Two tiers of front panels meet in the middle of a switchgear cabinet. Something must hold their edges and close the slit. Origin: cabinet centre, front plane, middle of the slit; x right, y back, z up.

- Panels: folded edges end at y 20; the slit is 3 mm high and 650 long.
- Panel screws: M4 × 28 thumb screws, heads at y 0, x ±162.5, z ±11. Nobody can hold a nut behind.
- Side sheets, x ±325: M4 screws from outside, y 62 and 124, z −16.
- An instrument case, 92 wide and 45 high, passes at x 254, z 37, back to y 70.
- Moving parts begin at y 55, except within 14 mm of the side sheets.
- Hands push on the panels. The part's face shows in the slit.
- Yearly need: 600.

The rail's face stands at y 20, where the panels' folds end, and covers the slit from behind over its whole length. The flat face stops at x ±321, and the bends of the ears fill the last 4 mm at each end. For that the ears rise to z 4, which is 2.5 mm past the slit; if they ended below it, at z −2, both corners would stay open. The rail is 58 mm high, which takes both rows of thumb screws. The screws end in pressed-in M4 nuts.

It is cut and folded from 2 mm DC01 and powder coated, as a strip of it shows. A 20 mm fold along the lower edge stiffens the 650 mm span against a pushing hand and stays clear of the moving parts.

Ears at both ends reach 118 mm back along the side sheets. That length takes two screws 62 mm apart, which keep the rail from tilting; one alone would act as a hinge.

The upper edge has no fold. There the instrument's case needs a notch, 100 mm wide and 13 deep, which leaves 4 mm at each side and 3.5 below.

The model, in FreeCAD:

```python
"""Middle rail. Origin: at the seam of the two fascia tiers, on the front face."""

import math

import FreeCAD as App
import Part
from FreeCAD import Vector


def grid(us, vs):
    return [(u, v) for u in us for v in vs]


def both(half, middle=0):
    return (middle - half, middle + half)


CLINCH_HOLE = {4: 5.4, 6: 8.7}
BAY = 325
SHEET = 2
RAIL_SCREWS = grid((62, 124), [1121])
PANEL_D = 20
THUMB_ZS = (1126, 1148)
LIVE_INDICATOR = (254, 1174)


def flange(start, out, along, length, t):
    """Folded flange, inside radius t, from the web's edge at start. It goes toward +y; length is its outside length."""
    def at(u, v):
        return start + out * u + Vector(0, v, 0)

    s = math.sqrt(0.5)
    outline = Part.Wire([
        Part.Arc(at(0, 0), at(2 * t * s, 2 * t * (1 - s)), at(2 * t, 2 * t)).toShape(),
        Part.makePolygon([at(2 * t, 2 * t), at(2 * t, length), at(t, length), at(t, 2 * t)]).Edges[0],
        Part.LineSegment(at(2 * t, length), at(t, length)).toShape(),
        Part.LineSegment(at(t, length), at(t, 2 * t)).toShape(),
        Part.Arc(at(t, 2 * t), at(t * s, 2 * t - t * s), at(0, t)).toShape(),
        Part.LineSegment(at(0, t), at(0, 0)).toShape(),
    ])
    return Part.Face(outline).extrude(along)


seam = sum(THUMB_ZS) / 2
left, right = both(BAY - 2 * SHEET)
low, high = -34 + 2 * SHEET, 24

web = Part.makeBox(right - left, SHEET, high - low, Vector(left, PANEL_D, low))
flanges = [
    # The ears rise past the slit, to z 4, so that their bends close its ends
    flange(Vector(left, PANEL_D, -28), Vector(-1, 0, 0), Vector(0, 0, 32), 118, SHEET),
    flange(Vector(right, PANEL_D, -28), Vector(1, 0, 0), Vector(0, 0, 32), 118, SHEET),
    flange(Vector(left, PANEL_D, low), Vector(0, 0, -1), Vector(right - left, 0, 0), 20, SHEET),
]
rail = web.multiFuse(flanges).removeSplitter()

x, z = LIVE_INDICATOR
cuts = [Part.makeBox(100, SHEET + 2, 52, Vector(x - 50, PANEL_D - 1, z - seam - 26))]
for x, z in grid(both(BAY / 2), THUMB_ZS):
    cuts.append(Part.makeCylinder(CLINCH_HOLE[4] / 2, SHEET + 2, Vector(x, PANEL_D - 1, z - seam), Vector(0, 1, 0)))
for y, z in RAIL_SCREWS:
    cuts.append(Part.makeCylinder(CLINCH_HOLE[4] / 2, 2 * BAY + 2, Vector(-BAY - 1, y, z - seam), Vector(1, 0, 0)))

result = rail.cut(cuts).removeSplitter()
Part.show(result)
```
